We need a seat that joins a bought swivel castor to the upright steel arm beside it, on a robot that carries 500 kg racks. There are four on each robot, so 1,200 a year.

Take the castor's vertical axis, at the top of its mounting plate, as the datum. That plate is 76 x 66, the 76 running along the arm, with four 6.6 mm holes at ±30 and ±25; it is 4 thick and is screwed on from below with M6 x 12. The arm is a 10 mm plate whose near face stands 36 from the axis, and it can be cut through. The castor pushes up with 2.2 kN at most, at wheels that trail its axis by 20. On a step it also pushes along the arm with 2.0 kN, about 65 below the seat's middle. Fitters must be able to change a castor without reaching above the seat.

Since nobody can hold a nut on top, the four M6 threads are in the seat itself. A 12 mm screw through 4 mm of castor plate leaves 8 mm of thread, which a 10 mm plate takes in full.

The seat is 80 wide and reaches 2 past the castor's plate on its inner side. At the arm's face 2.2 kN x 36 mm = 79 N m bends it, which is 59 MPa in an 80 x 10 section. The push along the arm and the trail twist it with 2.0 x 65 + 2.2 x 20 = 174 N m, about 71 MPa. Together that is some 140 MPa, so plain S235 will do.

It is laser cut, and a tab of 50 mm goes through the arm and is welded there, so that tab and slot set the position without a fixture for height. The tab is 8 long in a 10 mm arm and leaves a recess for the weld. That weld is not enough by itself: through the tab alone, 50 x 10, the same loads make 95 MPa of bending and 120 MPa of twist, together some 230 MPa, and S235 yields at 235. So a 5 mm fillet weld also runs along the top of the seat at the arm's near face, over the whole 80. It takes the twist at about 47 MPa and leaves the tab the bending. Below the seat there is no room for one, as the castor's plate ends 3 from the arm. The two free corners have a radius of 8. It is powder coated together with the arm.

CAD program (CadQuery, mm):

```python
"""Castor seat. The origin is the castor's axis; the tab on +y goes through the arm and is welded there."""

import cadquery as cq

SIDES = (1, -1)
WEB_T = 10
ARM_Y = 235
ARM_T = 10
SEAT_W, SEAT_TAB = 80, 50
CASTOR_Y = 199
CASTOR_PLATE = (76, 66)
CASTOR_HOLES = (30, 25)


def four(x, y):
    return [(i * x, j * y) for i in SIDES for j in SIDES]


CASTOR_SCREWS = four(*CASTOR_HOLES)

reach = ARM_Y - CASTOR_Y
back = CASTOR_PLATE[1] / 2 + 2

tab = cq.Workplane("XY", origin=(0, reach, 0)).box(SEAT_TAB, ARM_T - 2, WEB_T, centered=(True, False, False))

seat = (
    cq.Workplane("XY", origin=(0, -back, 0))
    .box(SEAT_W, reach + back, WEB_T, centered=(True, False, False))
    .edges("|Z")
    .edges("<Y")
    .fillet(8)
    .union(tab)
    .faces(">Z")
    .workplane(origin=(0, 0, 0))
    .pushPoints(CASTOR_SCREWS)
    .hole(6)
)

result = seat
```
